A stepper motor hangs under a bearing housing and drives an upright lead screw. This part carries the housing above a foot plate and keeps both on one axis. Datum is the floor of a round socket in the plate, 98 mm wide and 3 mm deep. The housing's flange, 98 mm in diameter, sits 85 mm above it, with a spigot of 81.95 mm reaching 3 mm down. Plate and flange each have four holes for M4 screws on a 90 mm circle, the first to the right, then every 90 degrees. The motor is 57 mm square with corners of 4 mm radius, and reaches down to 26 mm. Its plug, 16 × 10 mm, faces forward at 37 mm and must stay within reach. Guide posts pass 60 mm from the axis on both sides. The screw pushes or pulls with up to 650 N. The motor gets warm. Needed: 400 a year, one per machine.

A turned tube gives both seats on one axis, which is the main demand. I make it from 6061-T6, which also leads the motor's heat away.

The motor measures about 77 mm across its rounded corners, so the bore is 80. The outside is 100, which stays 10 mm from the posts. That leaves a 10 mm wall with the screws' circle in its middle. Strength is no issue: 650 N on the 2300 mm² left beside the plug's hole is 0.28 MPa.

Below, a spigot of 97.95 mm enters the socket with 0.05 mm of play. It is 4 mm long, so it stands on the socket's floor. Above, a seat of 82 mm, also 4 mm deep, takes the housing's spigot, and the flange rests on the rim. Each end has four M4 threads, 12 mm deep. A 24 mm hole goes through both walls at 37 mm height, for the plug in front and for air.

The part in CadQuery (millimetres):

```python
"""Drive column. A tube round the lift's motor: its spigot stands in the post foot, and its seat centres the thrust housing."""

import cadquery as cq

PITCH = {3: 0.5, 4: 0.7, 5: 0.8, 6: 1, 8: 1.25, 10: 1.5, 12: 1.75}
TAP_DRILL = {3: 2.5, 4: 3.3, 5: 4.2, 6: 5, 8: 6.8, 10: 8.5}
STAND_H = 820
CHASSIS_T = 3
DECK = STAND_H + CHASSIS_T
NEMA_L = 56
NEMA_PLUG = 11 - NEMA_L
SOCKET = 3
END_PLATE_T = 10
POST_Z = DECK + END_PLATE_T - SOCKET
LIFT_MOTOR_Z = 912
SPIGOT_PLAY = 0.05
COLUMN_D, COLUMN_BORE, COLUMN_SOCKET, COLUMN_SEAT, COLUMN_PCD, COLUMN_THREAD, COLUMN_HOLE = 100, 80, 98, 82, 90, 12, 24
COLUMN_L = LIFT_MOTOR_Z + SOCKET - POST_Z


def spun(profile):
    """Revolves a profile of (diameter, height) about the Z axis."""
    section = cq.Workplane("XZ").polyline([(d / 2, z) for d, z in profile]).close()
    return section.revolve(360, (0, 0), (0, 1))


def holes(body, end, d, depth):
    """Four holes on the column's pitch circle, into the given end face."""
    return (
        body.faces(end)
        .workplane(origin=(0, 0, 0))
        .polarArray(COLUMN_PCD / 2, 0, 360, 4)
        .hole(d, depth)
    )


def tapped(body, end, m, depth):
    """Blind threads, with the tap drill three pitches deeper."""
    body = holes(body, end, m, depth)
    return holes(body, end, TAP_DRILL[m], depth + 3 * PITCH[m])


spigot, top, step = COLUMN_SOCKET - SPIGOT_PLAY, COLUMN_L, SOCKET + 1
column = spun([(COLUMN_BORE, 0), (spigot - 1, 0), (spigot, 0.5), (spigot, step), (COLUMN_D, step), (COLUMN_D, top),
               (COLUMN_SEAT + 1, top), (COLUMN_SEAT, top - 0.5), (COLUMN_SEAT, top - step), (COLUMN_BORE, top - step)])
for end in ("<Z", ">Z"):
    column = tapped(column, end, 4, COLUMN_THREAD)

# for the motor's plug, and for air
column = column.cut(
    cq.Workplane("XZ")
    .center(0, LIFT_MOTOR_Z + NEMA_PLUG - POST_Z)
    .circle(COLUMN_HOLE / 2)
    .extrude(COLUMN_D, both=True)
)

result = column
```
